A small camera looks over a rover's gripper from a stand on the wrist. In mm: x forward from the wrist's pitch axis, y up, z to the right.

- Wrist: flat top at y = 18, with M4 threads, 7 deep, at x = 46, z = −24 and −4.
- Camera mount: a flat base on y = 78, x = 35 to 72, z = ±17. Two 2.9 mm tapping screws hold it at x = 53.3, z = ±13.
- Two cable plugs lie on the same level, left of the mount, out to z = −35.
- Gearing sweeps past on the right. Keep out of the space beyond z = 5 up to y = 35, and below a 45° line rising outwards from there.
- The camera head weighs about 0.1 kg; jolts of 5 g.
- Dusty, in the sun; two a year.

With 5 N of load, shape matters more than strength. A block with slanted sides and deep holes is quick to print, and PETG stands sun and warmth better than PLA.

The top is 41 × 72 mm, which holds the camera mount with the plugs beside it. Below it the right side is cut back at 45° to z = 4, so the foot is only 40 mm wide and clears the gearing.

Long screws through 60 mm of plastic would work loose as it creeps. Instead, 8.5 mm wells run down from the top and leave a 5.4 mm floor. Short M4 × 12 screws clamp only that floor, and reach 6.6 mm into the wrist. The camera mount's screws cut their own thread in 2.3 mm holes, 9 mm deep.

It is printed standing on its foot. The wells then open upwards, the seats of the screw heads lie on solid plastic, and the 45° side is just steep enough to carry itself, so no supports are needed. On its top, those seats would hang 54.6 mm up inside the wells, where supports are hard to get out.

CAD program (FreeCAD, mm):

```python
"""Camera pedestal."""

import FreeCAD as App
import Part
from FreeCAD import Vector

CLEAR = {2: 2.4, 3: 3.4, 4: 4.5, 5: 5.5, 6: 6.6, 8: 8.4}
SIDES = (-1, 1)  # left, right
YOKE_R = 18
YOKE_LEFT = -36
PEDESTAL_TOP, PEDESTAL_FLOOR, PEDESTAL_SCREWS, WRIST_CAMERA_X = 78, 5.4, [(46, -24), (46, -4)], 48
SERVO_MIDDLE = -5.3
SEAT_SCREW_Y = 13
X, Y, Z = Vector(1, 0, 0), Vector(0, 1, 0), Vector(0, 0, 1)


def holes(places, d, depth):
    """Holes whose places lie on the face, with y out of it."""
    return [Part.makeCylinder(d / 2, depth, p, -Y) for p in places]


def prism(points, along):
    """A polygon, extruded."""
    return Part.Face(Part.makePolygon(points + points[:1])).extrude(along)


WRIST_CAMERA = Vector(WRIST_CAMERA_X, PEDESTAL_TOP, 0)
SEAT_SCREWS = [Vector(-SERVO_MIDDLE, 0, s * SEAT_SCREW_Y) for s in SIDES]

side = [(22, YOKE_R), (74, YOKE_R), (74, PEDESTAL_TOP), (33, PEDESTAL_TOP), (22, 36)]
pedestal = prism([Vector(x, y, YOKE_LEFT) for x, y in side], Z * (-2 * YOKE_LEFT))
# the two top edges that run along z
top_edges = [e for e in pedestal.Edges
             if abs(e.CenterOfMass.y - PEDESTAL_TOP) < 0.01 and abs(e.CenterOfMass.z) < 0.01]
pedestal = pedestal.makeFillet(2, top_edges)

gearing = [(YOKE_R, 4), (36, 4), (70, 38), (YOKE_R, 38)]
pedestal = pedestal.cut(prism([Vector(0, y, z) for y, z in gearing], X * 80))  # clears the gearing on the right

cutters = holes([Vector(x, PEDESTAL_TOP, z) for x, z in PEDESTAL_SCREWS], 8.5, PEDESTAL_TOP - YOKE_R - PEDESTAL_FLOOR)
cutters += holes([Vector(x, YOKE_R + PEDESTAL_FLOOR, z) for x, z in PEDESTAL_SCREWS], CLEAR[4], PEDESTAL_FLOOR)
cutters += holes([WRIST_CAMERA + p for p in SEAT_SCREWS], 2.3, 9)
for cutter in cutters:
    pedestal = pedestal.cut(cutter)

result = pedestal
Part.show(result)
```
